In each pole of a 1200 A circuit breaker, a flexible copper shunt has to be joined to a pair of contact bars, and the joint also holds the bars to the pole's bracket. The datum is the bars' underside, the shunt's rear face and the pole's middle plane. Two M12 bolts come down through the bars, 17 mm to each side and 19 mm behind the shunt's face. The shunt, 70 mm wide, is held by two M8 bolts 10 mm to each side, 33 mm below the bars. The bracket's legs are 102 mm apart inside, with a 0.5 mm shim on each; M10 screws enter through them 19 mm behind the shunt's face, 11 and 59 mm below the bars. A fault of 50 kA lasts 2 s, and its 130 kA peak bends the bars up or down with about 390 N m. 1800 are needed a year.

Current and bending moment pass through the same piece, so it is a solid block: 101 mm wide to fit between the shims, 70 high and 37 deep. I mill it from 6061-T6 bar and silver plate it for the joints. Under the bars the section is about 3500 mm², or 0.34 A/mm², so aluminium is ample and weighs a third of copper.

The M10 screws are 48 mm apart in height. The moment puts 390 / 0.048 / 2 = 4.1 kN on each. The lower pair sits in two legs, 31.5 mm wide, and the metal between them is cut away, 38 wide and 24 high.

Aluminium threads need depth: 21 mm for M10 and M12, and 17 for M8. The live edges along the block's depth have a 4 mm radius.

CAD program (build123d, mm):

```python
"""Terminal block."""

import math
from functools import cache
from build123d import *

def minus(p, q):
    return p[0] - q[0], p[1] - q[1]


def both(points):
    """Each point, left and right of the middle."""
    return [(s * p[0], *p[1:]) for p in points for s in SIDES]


SIDES = (-1, 1)
RIGHT = (1, 0, 0)
BACK = (0, 1, 0)
UP = (0, 0, 1)
DOWN = (0, 0, -1)
PITCH = {3: 0.5, 4: 0.7, 5: 0.8, 6: 1, 8: 1.25, 10: 1.5, 12: 1.75, 14: 1, 16: 2}  # ISO 261 coarse, but M14 fine
TAP_ROOM = 2  # pitches of core hole under a blind thread
THIN_SHIM_T = 0.5
BRACKET_X = 56
BRACKET_T = 5
BRACKET_IN = BRACKET_X - BRACKET_T
ARM_Z = (770, 460)
BAR_T = 6
BAR_GAP = 12
BAR_OUT = BAR_GAP / 2 + BAR_T
BLOCK_X, BLOCK_Y, BAR_BOLTS = BRACKET_IN - THIN_SHIM_T, (508, 545), both([(17, 527)])
TERMINAL_LOW = 378
LIVE_R = 2
STRUT_THREAD = 21
STRUT_LOW_SCREWS = [(527, 437), (527, 389)]
CLAMP_Z = 415
CLAMP_H = 26
SHUNT_STUD_X = 10


def outline(corners):
    """A face through corners (u, v) or (u, v, radius)."""
    edges, ends = [], []
    for before, here, after in zip([corners[-1], *corners], corners, [*corners[1:], corners[0]]):
        p = Vector(*here[:2])
        if len(here) < 3:
            ends.append((p, p))
            continue
        a, b = (Vector(*before[:2]) - p).normalized(), (Vector(*after[:2]) - p).normalized()
        half = math.acos(a.dot(b)) / 2
        ends.append((p + a * (here[2] / math.tan(half)), p + b * (here[2] / math.tan(half))))
        edges.append(Edge.make_three_point_arc(ends[-1][0], p + (a + b).normalized() * (here[2] / math.sin(half) - here[2]), ends[-1][1]))
    edges += [Edge.make_line(a[1], b[0]) for a, b in zip(ends, [*ends[1:], ends[0]]) if (a[1] - b[0]).length > 1e-6]
    face = Face(Wire(edges))
    return face if face.normal_at().Z > 0 else -face


def tap(points, way, d, depth):
    """A blind thread, with the core hole and the drill's point under it."""
    core, floor = round(d - PITCH[d], 1) / 2, depth + TAP_ROOM * PITCH[d]
    section = outline([(0, 0), (d / 2, 0), (d / 2, depth), (core, depth), (core, floor), (0, floor + 0.6 * core)])
    with Locations(*[facing(p, way) for p in points]):
        add(Solid.revolve(Plane.XZ * section, 360, Axis.Z), mode=Mode.SUBTRACT)


def facing(point, way):
    """A place whose z points that way."""
    return Location(Plane(origin=point, x_dir=RIGHT if way[0] == 0 else BACK if way[1] == 0 else UP, z_dir=way))


@cache
def make_terminal_block():
    """Joins the shunt to the contact bars; its legs spread the screws that hold the bars' moment. Its lower front edge is the x axis"""
    corner, high, r = (BLOCK_Y[0], TERMINAL_LOW), ARM_Z[1] - BAR_OUT - TERMINAL_LOW, 2 * LIVE_R
    half = [(19, CLAMP_Z - CLAMP_H / 2 - TERMINAL_LOW, 12), (19, 0, r), (BLOCK_X, 0, r), (BLOCK_X, high, r)]
    with BuildPart() as terminal:
        extrude(Plane.XZ * outline(half + [(-p[0], *p[1:]) for p in half[::-1]]), BLOCK_Y[0] - BLOCK_Y[1])
        tap([(x, y - BLOCK_Y[0], high) for x, y in BAR_BOLTS], DOWN, 12, 21)
        tap(both([(SHUNT_STUD_X, 0, CLAMP_Z - TERMINAL_LOW)]), BACK, 8, 17)
        for s in SIDES:
            tap([(s * BLOCK_X, *minus(p, corner)) for p in STRUT_LOW_SCREWS], (-s, 0, 0), 10, STRUT_THREAD)
    return terminal.part


result = make_terminal_block()
```
